A pair of these arms guides the joint between a screw actuator and the link that tilts a lifting head.

Requirements, from the arm's pivot axis (x forward, z up, mm):

- Pivot: a 60 mm steel tube, to which both arms are fixed.
- Tip: 25 mm pin, 300 mm from the pivot. Actuator and link both act on this pin, so the arm is loaded only along its length: 40 kN on the pair, push or pull.
- The link between the arms reaches 39 mm from the mid-plane on each side; the housing's walls stand at 70 mm. Pin head and end cap need 10 mm outside the arm.
- Swing: 29.5 to 139.4 degrees from forward.
- At the first end it must clear a 60 mm tube centred on x = 120, z = -5; at the other, a boom corner at x = -45, z = 4.
- Outdoors. 200 a year.

Each arm carries 20 kN in pure push or pull, so it needs no depth for bending. That matters, because the two ends of the swing leave little room.

The shape is a straight 42 mm bar with an 80 mm disc at the pivot and a 54 mm one at the tip. The bar clears the boom's corner by 5 mm and the tube by 12 mm. A plate tapering from disc to disc would strike both.

In 12 mm S355 the bar sees 20,000 / 504 = 40 MPa and buckles only at about 139 kN. The tip's eye sees 20,000 / (29 x 12) = 57 MPa.

The arm is laser-cut. Its 60.4 mm hole slides over the tube for welding, and the 25 mm hole is reamed in a jig so that the two arms line up. Zinc plating follows. Placed 40 to 52 mm from the mid-plane, it runs 1 mm clear of the link.

The model, in build123d:

```python
"""Rocker arm."""

from build123d import *

ROCKER_L = 300
LEVER_T = 12
WELD_GAP = 0.4
TUBE_D = 60
CUT = Mode.SUBTRACT
SIDE = Plane.XZ


def outline(*corners):
    """A polygon; a third number rounds that corner."""
    if sum(a[0] * b[1] - a[1] * b[0] for a, b in zip(corners, corners[1:] + corners[:1])) < 0:
        corners = corners[::-1]
    with BuildSketch() as s:
        Polygon(*[c[:2] for c in corners], align=None)
        for u, v, r in (c for c in corners if len(c) > 2 and c[2]):
            fillet(s.vertices().sort_by_distance((u, v, 0))[0], r)
    return s.sketch


def oblong(u0, u1, v0, v1, r=0):
    return outline((u0, v0, r), (u1, v0, r), (u1, v1, r), (u0, v1, r))


def disc(d, *centres):
    with BuildSketch() as s:
        with Locations(*(centres or [(0, 0)])):
            Circle(d / 2)
    return s.sketch


def side_plate(sketch, t):
    """A plate that stands along x, centred on y = 0."""
    extrude(SIDE * sketch, t / 2, both=True)


def window(plane, sketch, depth=3000):
    """Cuts the sketch to that depth on both sides of its plane."""
    extrude(plane * sketch, depth, both=True, mode=CUT)


def holes(plane, d, centres, depth=3000):
    window(plane, disc(d, *centres), depth)


with BuildPart() as p:
    side_plate(oblong(0, ROCKER_L, -21, 21), LEVER_T)  # slim, to lean back past the boom's nose
    for d, x in ((80, 0), (54, ROCKER_L)):
        side_plate(disc(d, (x, 0)), LEVER_T)
    holes(SIDE, TUBE_D + WELD_GAP, [(0, 0)])
    holes(SIDE, 25, [(ROCKER_L, 0)])

result = p.part
```
